- Inner wall of a leg brace's thigh cuff. It closes the shell round the rail, backs a foam liner and guides a sliding dish behind the thigh. 150 a year.
- Datum: rail's middle; x backward, y toward the leg, z above the floor.
- The rail's channel and the shell's rim end at y = 4.5.
- M3 screws into the shell at (x, z): (±19.5, 606), (±19.5, 647), (±19.5, 743), (56, 609), (50, 740). One more comes from outside at (41, 602), through the shell's wall, whose inner face is at y = -8.5.
- The dish has T-shaped keys at z = 636 and 689: heads 9 x 1.6 from x = 36 to 85 and y = 4.9 to 6.5, necks 4 wide from x = 76.5 to 85, up to the dish's arms at y = 8.9. They travel 50 forward and may leave only backward.
- Its lug, 8 high at z = 662.5, passes through, its front going from x = 81 to 31.
- A rivet at (47, 620) needs a 9 mm tool.
- Room: y up to 10, z 590 to 760.

T-slots, a hollow post and a wall in one piece would need slides in a mould. Sintered PA12 gives them without a tool, which suits 150 a year.

The wall is 2.5 thick. Round each slot it rises 1.5 toward the leg, so the lips are 1.6 thick and still leave the key 0.4 of play on each face. They lap the key's head by 2.1 a side, which holds the dish when the cuff is spread open. Behind x = 87 the lips stop, and the keys go in there. From x = 46 to 84.6, a floor 1.6 thick closes the slots behind the keys.

A slot 9.2 high lets the lug through. The post, 8 across, reaches the shell's wall and takes a threaded insert for the outside screw. The other eight holes are countersunk. They are 3.6 wide, so the screws still pass when the sintered parts are up to 0.3 out; but the countersinks centre the heads, so a head that is out bears on one side and stands as much higher. Pockets 1.2 deep thin the back where nothing bears, and a 9.6 hole lets the 9 mm riveting tool through. A 9 mm hole would leave the tool no play, and sintered 0.3 too small it would keep the tool out; this one still leaves it 0.3. The tool goes on into the hole round the rivet in the shell, so the shell's designer is asked to make that one 9.6 too.

The part in build123d (millimetres):

```python
"""Outer thigh cover."""

from itertools import pairwise
from math import acos, asin, atan2, cos, dist, radians, sin, tan, tau
from build123d import *

OUTER, INNER = -1, 1
KNEE_Y = {OUTER: -70, INNER: 96}
DROP = {OUTER: 0, INNER: 40}  # the inner thigh rail ends lower, clear of the groin
CHANNEL_T = 9
LEG_FRONT = -25
LEG_REAR = 28
SHELL_OUT = 11
SHELL_WALL = 2.5
COVER_T = 2.5
COVER_BOSS_X = 19.5
CUFF_POCKET = 1.2
CUFF_RAIL = (KNEE_Y[INNER] - KNEE_Y[OUTER]) / 2
CUFF_Y = CUFF_RAIL + SHELL_OUT
CUFF_SIDE = {OUTER: [(LEG_FRONT, 595, 6), (63, 595, 4.5), (63, 603, 3), (125, 603, 5), (125, 736, 5), (50, 757, 80), (LEG_FRONT, 757, 14)],
             INNER: [(LEG_FRONT, 555, 8), (LEG_REAR + 3, 555, 10), (46, 580, 10), (84, 603, 10), (125, 603, 5), (125, 711, 5), (40, 716, 80), (LEG_FRONT, 717, 14)]}
CUFF_SCREWS = [(x * COVER_BOSS_X, z) for z in (606, 743) for x in (-1, 1)] + [(-COVER_BOSS_X, 647)]
CUFF_REAR_SCREWS = {OUTER: [(COVER_BOSS_X, 647), (56, 609), (50, 740)], INNER: [(COVER_BOSS_X, 677), (56, 609), (56, 704)]}
SHELL_SCREW = (41, 602)  # its head lies just under the grip loop
CUFF_HOLE_D = 3.6  # ISO 273 coarse for the M3 screws between sintered shell and cover
CUFF_POCKETS = {OUTER: [((-22, 86), (698, 734)), ((-22, 40), (612, 629)), ((-22, 12), (652, 682))],
                INNER: [((-22, 24), (572, 599)), ((-22, 40), (612, 629)), ((-22, 12), (643, 682))]}
COVER_REAR = [(70, 500), (70, 627), (88, 629), (90, 647), (90, 800)]
GIRTH_TRAVEL = 50
KEY_X = (36, 85)
KEY_Z = (636, 689)
KEY_PLAY = 0.4
LACE_RIB_T = 3
KEY_W = 9
KEY_T = 1.6
KEY_NECK = 4
TRACK_H = 1.5
TRACK_WALL = 1.6
TRACK_FLOOR_X = 46
TRACK_LIP_X = 87
LACE_D, LACE_WAY, GUIDE_X, GUIDE_R, LACE_STOP = 1, 2, 30.5, 10, (5, 5)  # the lace turns nowhere tighter than the guide
LINER_BACK = 26
COVER_Y = CUFF_RAIL - CHANNEL_T / 2 - COVER_T
THIGH_STRAP_Z, STRAP_SLOPE = (730, 628), 9
GRIP_AT = (47, 0, 620)
DIAL_AT = (71, -CUFF_Y, 670)
DRUM_D = 24
STRAP_T = 1.5
TAB_X = 30
DOLLY_D = 9.6  # of the hole for the 9 mm riveting tool
UP = (Align.CENTER, Align.CENTER, Align.MIN)
Y = Vector(0, 1, 0)


def belt(wheels, shift=0.0, closed=False):
    """Straights and arcs round wheels (x, y, r), moved to the right by shift. r > 0 turns left, r < 0 right, 0 is a corner or an end."""
    wheels = [*wheels, wheels[0]] if closed else wheels
    ways = [atan2(b[1] - a[1], b[0] - a[0]) - asin((b[2] - a[2]) / dist(a[:2], b[:2])) for a, b in pairwise(wheels)]
    rim = lambda w, way: (w[0] + (w[2] + shift) * sin(way), w[1] - (w[2] + shift) * cos(way))
    edges = []
    for k, (a, b) in enumerate(pairwise(wheels)):
        edges.append(Edge.make_line(rim(a, ways[k]), rim(b, ways[k])))
        if b[2] and (closed or k + 1 < len(ways)):
            turn = (ways[(k + 1) % len(ways)] - ways[k]) % tau - tau * (b[2] < 0)
            edges.append(Edge.make_three_point_arc(*(rim(b, ways[k] + turn * f) for f in (0, 0.5, 1))))
    return edges


def filled(edges):
    face = Face(Wire(edges))
    return face if face.normal_at().Z > 0 else -face


def round_wheels(wheels, shift=0.0):
    return filled(belt(wheels, shift, closed=True))


def corner_wheel(before, point, after):
    """The wheel that rounds the corner (x, y, radius)."""
    if len(point) < 3:
        return *point, 0
    a, b = ((Vector(*p[:2]) - Vector(*point[:2])).normalized() for p in (before, after))
    centre = Vector(*point[:2]) + (a + b).normalized() * point[2] / sin(acos(a.dot(b)) / 2)
    return centre.X, centre.Y, point[2] * (1 if b.cross(a).Z > 0 else -1)


def outline(points, shift=0.0):
    """A face through corners (x, y) or (x, y, radius), counter-clockwise."""
    return round_wheels([corner_wheel(points[k - 1], p, points[(k + 1) % len(points)]) for k, p in enumerate(points)], shift)


def block(x, y, z, mode=Mode.ADD):
    with Locations((sum(x) / 2, sum(y) / 2, sum(z) / 2)):
        Box(abs(x[1] - x[0]), abs(y[1] - y[0]), abs(z[1] - z[0]), mode=mode)


def boss(at, along, d, length, mode=Mode.ADD):
    with Locations(Plane(at, z_dir=along)):
        Cylinder(d / 2, length, align=UP, mode=mode)


def hole(at, along, d, depth):
    boss(at, along, d, depth, Mode.SUBTRACT)


def countersink(at, along, screw, depth):
    """For an ISO 10642 head, with its clearance hole."""
    hole(at, along, screw * 1.1 + 0.1, depth)
    with Locations(Plane(at, z_dir=along)):
        Cone(1.12 * screw, 0, 1.12 * screw, align=UP, mode=Mode.SUBTRACT)


def across(face, start, end, mode=Mode.ADD):
    """Extrudes a side view (x, z) from y = start to y = end."""
    return extrude(Plane.XZ.offset(-min(start, end)) * face, amount=abs(end - start), dir=Y, mode=mode)


def hand(side):
    """Pieces are drawn for the outer side, and mirrored for the inner."""
    if side == INNER:
        mirror(about=Plane.XZ, mode=Mode.REPLACE)


def cover_pocket(x, z, depth):
    block(x, (CHANNEL_T / 2, CHANNEL_T / 2 + depth), z, Mode.SUBTRACT)


def cuff_screws(side):
    return [(x, z - DROP[side]) for x, z in CUFF_SCREWS] + CUFF_REAR_SCREWS[side]


def thigh_rivet_z(side, z):
    return z - (side == INNER) * 2 * (CUFF_Y + STRAP_T / 2) * tan(radians(STRAP_SLOPE))


LACE_Y, LACE_R = COVER_Y + COVER_T + 1.5, (DRUM_D + LACE_D) / 2
LACE_HIGH = DIAL_AT[2] + LACE_R
LACE_Z = LACE_HIGH - 2 * GUIDE_R
LUG_H = LACE_WAY + 2 * LACE_RIB_T
LUG_WAY, ANCHOR_NOSE = LUG_H + 1.2, LACE_Y - LACE_STOP[0] / 2 - 0.2
ARM_X = LINER_BACK + GIRTH_TRAVEL + 0.5
side = OUTER

back, face = CHANNEL_T / 2, CHANNEL_T / 2 + COVER_T
with BuildPart() as cover:
    across(outline(CUFF_SIDE[side]), back, face)
    across(outline([(140, 500), (140, 800), *COVER_REAR[::-1]]), 0, 20, Mode.SUBTRACT)
    for x, z in CUFF_POCKETS[side]:
        cover_pocket(x, z, CUFF_POCKET)
    for z in KEY_Z:
        slot, mouth, front = KEY_W / 2 + KEY_PLAY, KEY_NECK / 2 + KEY_PLAY, KEY_X[0] - GIRTH_TRAVEL - KEY_PLAY
        track = outline([(front - TRACK_WALL - 1, z - slot - TRACK_WALL - 1), (COVER_REAR[2][0], z - slot - TRACK_WALL - 1),
                         (COVER_REAR[2][0], z + slot + TRACK_WALL + 1), (front - TRACK_WALL - 1, z + slot + TRACK_WALL + 1)])
        extrude(Plane.XZ.offset(-face) * track, amount=-TRACK_H, taper=30)
        block((TRACK_FLOOR_X, KEY_X[1] - KEY_PLAY), (back - TRACK_WALL, back), (z - slot - TRACK_WALL, z + slot + TRACK_WALL))
        block((front, 100), (back, back + KEY_T + 2 * KEY_PLAY), (z - slot, z + slot), Mode.SUBTRACT)
        block((ARM_X - GIRTH_TRAVEL, 100), (back, face + TRACK_H), (z - mouth, z + mouth), Mode.SUBTRACT)
        block((TRACK_LIP_X, 100), (back, face + TRACK_H), (z - slot, z + slot), Mode.SUBTRACT)  # behind the lips the slot is open right through
    block((GUIDE_X, 100), (0, 20), (LACE_Z - LUG_WAY / 2, LACE_Z + LUG_WAY / 2), Mode.SUBTRACT)
    if side == INNER:
        block((GUIDE_X - 2 * LACE_STOP[1] - 0.5, GUIDE_X), (back, CUFF_RAIL - ANCHOR_NOSE + 0.2), (LACE_Z - LUG_WAY / 2, LACE_Z + LUG_WAY / 2), Mode.SUBTRACT)
    else:
        post = Vector(SHELL_SCREW[0], SHELL_WALL - SHELL_OUT, SHELL_SCREW[1])
        boss(post, Y, 8, back - post.Y)
        hole(post, Y, 4, 8)
    for x, z in ((GRIP_AT[0], GRIP_AT[2]), *((TAB_X, thigh_rivet_z(side, z)) for z in THIGH_STRAP_Z if side == INNER)):  # a dolly reaches the rivets through these
        hole((x, 0, z), Y, DOLLY_D, 20)
    for x, z in cuff_screws(side):
        countersink((x, face, z), -Y, 3, COVER_T)
        hole((x, face, z), -Y, CUFF_HOLE_D, COVER_T)
    hand(side)

result = cover.part
```
